This gear turns the mixing shaft of a hand-cranked meat mixer at a third of the crank's speed. It meshes with a 17-tooth pinion, module 2 and 20° pressure angle, at 68 mm between centres. Measure from the outer face of the shaft's ball bearing: the pinion's teeth run from 1 to 21 mm, and a circlip groove in the shaft begins at 28 mm. The bearing's inner ring, 28.6 mm across, turns with the shaft, while the 52 mm housing round it stands still. The journal is 19.98 mm, with a 6 × 6 × 25 mm parallel key. Torque reaches 75 N m in either direction. It runs in grease under a cover that is not watertight, in a machine lifted by hand. 1,500 a year.

A third of the speed asks for 51 teeth. At the 51 mm pitch radius 75 N m is 1,470 N, and an 18 mm face bends the teeth at about 100 MPa. C45 steel, hobbed and with induction-hardened teeth, has ample margin. Blackening and grease hold off rust.

The teeth run from 2 to 20 mm, so the pinion overlaps them by 1 mm at each side. A 30 mm collar, 2 mm long, rests on the bearing's inner ring and keeps the web off the fixed housing. A 40 mm hub carries the bore on to the circlip at 28 mm, which gives the key its full length. The key's flank sees about 158 MPa (7,500 N over 19 × 2.5 mm).

Eight 18 mm holes in the web save about 0.3 kg. Thinning each tooth by 0.1 mm gives the pair its backlash.

The model, in CadQuery:

```python
"""Gear wheel. z = 0 is the teeth's inner face, 2 mm out from the bearing's outer face; +z points away from the bearing."""

import math
import cadquery as cq

JOURNAL = 20
BREAK = 0.5  # chamfer on turned edges
MODULE = 2
WHEEL_TEETH = 51
PRESSURE = 20
BACKLASH = 0.1  # off the teeth of each gear
COLLAR_D, COLLAR_L = 30, 2  # on the wheel, against the bearing's inner ring
WHEEL_W, WHEEL_L, WHEEL_HUB = 18, 26, 40
WEB_HOLES, WEB_HOLE, WEB_R = 8, 18, 34  # lightening holes
KEY_B = 6
KEY_HUB = 2.8
WHEEL_FILLET, FILLET = 2, 0.6


def gear_outline(teeth):
    """Involute teeth, the first on +x."""
    pitch, angle = MODULE * teeth / 2, math.radians(PRESSURE)
    base, root, tip = pitch * math.cos(angle), pitch - 1.25 * MODULE, pitch + MODULE
    step = 2 * math.pi / teeth

    def polar(r, a):
        return r * math.cos(a), r * math.sin(a)

    def flank(r, side, tooth):
        slope = math.acos(min(base / r, 1))
        half = (math.pi * MODULE / 2 - BACKLASH) / (2 * pitch) + math.tan(angle) - angle - math.tan(slope) + slope
        return polar(r, tooth * step + side * half)

    radii = [root + (tip - root) * (k / 5) ** 1.5 for k in range(6)]
    gear = cq.Workplane("XY").moveTo(*flank(root, -1, 0))
    for tooth in range(teeth):
        gear = (
            gear.spline([flank(r, -1, tooth) for r in radii[1:]], includeCurrent=True)
            .threePointArc(polar(tip, tooth * step), flank(tip, 1, tooth))
            .spline([flank(r, 1, tooth) for r in radii[-2::-1]], includeCurrent=True)
            .threePointArc(polar(root, (tooth + 0.5) * step), flank(root, -1, tooth + 1))
        )
    return gear.close()


hub = cq.Workplane("XY").circle(WHEEL_HUB / 2).extrude(WHEEL_L).faces(">Z").edges().chamfer(BREAK)
collar = cq.Workplane("XY").circle(COLLAR_D / 2).extrude(-COLLAR_L)

wheel = (
    gear_outline(WHEEL_TEETH)
    .extrude(WHEEL_W)
    .union(hub)
    .edges(cq.selectors.NearestToPointSelector((0, 0, WHEEL_W)))
    .fillet(WHEEL_FILLET)
    .union(collar)
)

# bore, broken at the collar
wheel = (
    wheel.faces(">Z")
    .workplane()
    .hole(JOURNAL)
    .faces("<Z")
    .edges(cq.selectors.RadiusNthSelector(0))
    .chamfer(FILLET)
)

# keyway and lightening holes
wheel = (
    wheel.faces(">Z")
    .workplane(origin=(0, 0, 0))
    .moveTo((JOURNAL / 2 + KEY_HUB) / 2, 0)
    .rect(JOURNAL / 2 + KEY_HUB, KEY_B)
    .cutThruAll()
    .polarArray(WEB_R, 180 / WEB_HOLES, 360, WEB_HOLES)
    .circle(WEB_HOLE / 2)
    .cutThruAll()
)

result = wheel
```
